Inside a dry, sealed scanner a line laser spins at up to 120 rpm, driven directly by a motor of 0.1 N m, 0.25 at peak. Design the shaft that carries it; eighteen are needed a year. Heights are from the lower face of the lower bearing. Two 6803 bearings (17 × 26 × 5) sit at 0 to 5 and 6 to 11, their outer rings fixed, and the shaft must be held both ways between them. The motor's rotor, bored 17, lies from −16 to −4. From below comes a slip ring: its fixed body, 12.4 across, reaches up to −4, its turning stub, 7.9 across, up to 3, and its fixed flange, 24 across, ends at −18.8. An encoder disc bored 16 and 2 thick starts at 12.5, under a fixed reading head bored 18. The laser module, 9 across and 25 long, starts at 14, and its leads come from the stub.

Everything here must run true to one axis, so I turn the shaft from 6061-T6 bar with the seats of bearings and rotor in one chucking. It runs from −18 to 32.

The bearing seats are 17.01 mm, a light press. A collar 19.5 across closes on the upper inner ring and a 17 mm circlip on the lower one, which locates the shaft both ways. Below them the shaft is 16.97, so the rotor slides on and is bonded. Above the collar it drops to 15.97 for the encoder disc, whose seat is the collar's upper face.

The bore has three steps. At the foot 13.2 mm clears the fixed slip ring body by 0.4 all round and leaves a wall of 1.9. Then 8 mm takes the turning stub and passes the leads. At the top 9.1 mm takes the laser, which rests on the step and is held by one M3 set screw through the 3.4 mm wall.

CAD program (CadQuery, mm):

```python
"""Spindle, with its foot down; the lower face of the lower bearing, from which the heights are given, is at z = 38 here."""

import cadquery as cq

BEARING_W = 5
BEARING_Z = 38
BEARING_RIB_W = 1
SPINDLE_FOOT, SPINDLE_COLLAR_R, SPINDLE_TOP, DIODE_D, DIODE_Z = 20, 9.75, 70, 9, 52
ENCODER_BORE = 16
ENCODER_DISC_Z = 50.5

UPPER_BEARING_Z = BEARING_Z + BEARING_W + BEARING_RIB_W
BEARING_TOP = UPPER_BEARING_Z + BEARING_W
SPINDLE_HEAD_R = ENCODER_BORE / 2 - 0.015
# (r, z), up the outside and back down the bore
SPINDLE = [
    (8, SPINDLE_FOOT),
    (8.485, SPINDLE_FOOT + 0.5),
    (8.485, BEARING_Z - 1.1),
    (8.505, BEARING_Z),
    (8.505, BEARING_TOP),
    (SPINDLE_COLLAR_R, BEARING_TOP),
    (SPINDLE_COLLAR_R, ENCODER_DISC_Z),
    (SPINDLE_HEAD_R, ENCODER_DISC_Z),
    (SPINDLE_HEAD_R, SPINDLE_TOP - 0.5),
    (SPINDLE_HEAD_R - 0.5, SPINDLE_TOP),
    (DIODE_D / 2 + 0.05, SPINDLE_TOP),
    (DIODE_D / 2 + 0.05, DIODE_Z),
    (4, DIODE_Z),
    (4, SPINDLE_FOOT + 15),
    (6.6, SPINDLE_FOOT + 15),
    (6.6, SPINDLE_FOOT),
]
CIRCLIP_GROOVE = (8.1, BEARING_Z - 1.1, BEARING_Z)  # DIN 471, 17 x 1

groove_r, groove_z0, groove_z1 = CIRCLIP_GROOVE
groove = (
    cq.Workplane("XY", origin=(0, 0, groove_z0))
    .circle(SPINDLE_COLLAR_R)
    .circle(groove_r)
    .extrude(groove_z1 - groove_z0)
)

# M3 thread through the +x wall of the head
screw_bore = (
    cq.Workplane("YZ", origin=(0, 0, SPINDLE_TOP - 6))
    .circle(3 / 2)
    .extrude(SPINDLE_COLLAR_R)
)

spindle = (
    cq.Workplane("XZ")
    .polyline(SPINDLE)
    .close()
    .revolve(360, (0, 0), (0, 1))
    .cut(groove)
    .cut(screw_bore)
)

result = spindle
```
